Five circuit breaker poles, 18 mm wide each, clip side by side onto a rail in a plastic box, and the rail must have room for a sixth. Their feet are made for the IEC 60715 TH35-7.5 section: 35 wide, 7.5 high, 1 thick, with a trough 27 wide.

Taking the rail's middle as datum, the box offers two bosses at 42 mm to the left and right, each 8 across, with holes for 4.2 mm screws. The side walls are 114 apart. The rail sees the breakers' weight and the push of a hand on their levers. The air is damp at times, and nobody will repaint it. 20,000 boards a year take one each.

The section is given, so what remains is material, length and holes. Galvanised strip, 1 mm thick, is punched flat, roll-formed and cut off. The zinc is already on the strip, so the bends have an inside radius of 0.8 to spare the coating.

Six modules take 108 mm. A length of 110 carries them all and leaves 2 mm to each wall.

Four slots, 15 x 5.3, are punched at a pitch of 25. The outer two run from 30 to 45 mm from the middle, so they take the screws at 42 and leave 10 mm of metal to the ends. At 5.3 wide they stay well inside the trough's flat, clear of the bends.

CAD program (CadQuery, mm):

```python
"""DIN rail."""

import cadquery as cq

RAIL_L, RAIL_W, RAIL_H, RAIL_T, RAIL_TROUGH, RAIL_BEND = 110, 35, 7.5, 1, 27, 0.8
SLOT_L, SLOT_W, SLOT_PITCH, SLOTS = 15, 5.3, 25, 4

outer, inner = RAIL_TROUGH / 2, RAIL_TROUGH / 2 - RAIL_T
rail = (
    cq.Workplane("YZ")
    .polyline([
        (-RAIL_W / 2, RAIL_H), (-inner, RAIL_H), (-inner, RAIL_T),
        (inner, RAIL_T), (inner, RAIL_H), (RAIL_W / 2, RAIL_H),
        (RAIL_W / 2, RAIL_H - RAIL_T), (outer, RAIL_H - RAIL_T), (outer, 0),
        (-outer, 0), (-outer, RAIL_H - RAIL_T), (-RAIL_W / 2, RAIL_H - RAIL_T),
    ])
    .close()
    .extrude(RAIL_L / 2, both=True)
)

# inside of the bends, then outside
rail = rail.edges("|X and (not (<Z or >Z or <Y or >Y))").fillet(RAIL_BEND)
rail = rail.edges("|X and (<Z or >Z) and (not (<Y or >Y))").fillet(RAIL_BEND + RAIL_T)

slots = (
    cq.Workplane("XY")
    .rarray(SLOT_PITCH, 1, SLOTS, 1)
    .slot2D(SLOT_L, SLOT_W)
    .extrude(RAIL_T)
)

result = rail.cut(slots)
```
